400,000 a year of the moving contact carrier in a switch pole, eight per switch. It closes the gap between two fixed contacts and carries 63 A.

From its centre:
- The fixed contacts lie 6.8 mm to either side. Opposite each, this piece carries a bought contact rivet with a 3 mm shank.
- A coil spring, 7.2 mm across, presses on its back over each rivet: 8.5 N closed, 14 N open.
- A plastic plunger, 5 mm thick along the piece, lifts it at the centre. The plunger's two prongs stand 12.4 mm apart across the piece and must keep it from wandering lengthwise, yet let it tilt on to both contacts.
- The chamber is 24 mm long and 15 wide.

It works in damp air with some arcing.

A flat blank does the whole job: copper ETP, 1.5 mm thick, 23 x 14 mm, silvered.

At the middle it narrows to a waist 12 mm wide and 5.4 long, which lies between the plunger's prongs. The shoulders, 1 mm deep on each side, hold it lengthwise with 0.4 mm of play, and the same play lets it settle on both contacts. The waist is the narrowest section between the rivets: 12 x 1.5 = 18 mm², or 3.5 A/mm² at 63 A.

The rivet holes are at 6.8 mm, under the springs, so closing force goes straight through to the contacts without bending the copper. Open, the springs bend it over the plunger's edge: 14 N x 4.3 mm / 4.5 mm³ = 13 MPa, which is little even for soft copper. The outer corners are rounded by 2 mm.

The part in build123d (millimetres):

```python
"""Bridge."""

from build123d import *

GROOVE_W = 5.4
TIP_X = 6.8
TIP_SHANK = 3
BRIDGE_L, BRIDGE_W, BRIDGE_WAIST, BRIDGE_T = 23, 14, 12, 1.5
CUT = Mode.SUBTRACT


def mirrored(*quarter):
    """The corners (x, y, radius) of an outline with two axes of symmetry, from those of its first quadrant."""
    half = [*quarter, *((-x, y, r) for x, y, r in reversed(quarter))]
    return half + [(-x, -y, r) for x, y, r in half]


BRIDGE_OUTLINE = mirrored((BRIDGE_L / 2, BRIDGE_W / 2, 2), (GROOVE_W / 2, BRIDGE_W / 2, 0.6), (GROOVE_W / 2, BRIDGE_WAIST / 2, 0.3))


def blank(corners):
    with BuildSketch(mode=Mode.PRIVATE) as s:
        with BuildLine():
            FilletPolyline([c[:2] for c in corners], radius=[c[2] for c in corners], close=True)
        make_face()
    return s.sketch


with BuildPart() as p:
    with BuildSketch():
        add(blank(BRIDGE_OUTLINE))  # its waist lies in the plunger's fork, free to settle on both tips
        with GridLocations(2 * TIP_X, 0, 2, 1):
            Circle(TIP_SHANK / 2, mode=CUT)
    extrude(amount=BRIDGE_T)

result = p.part
```
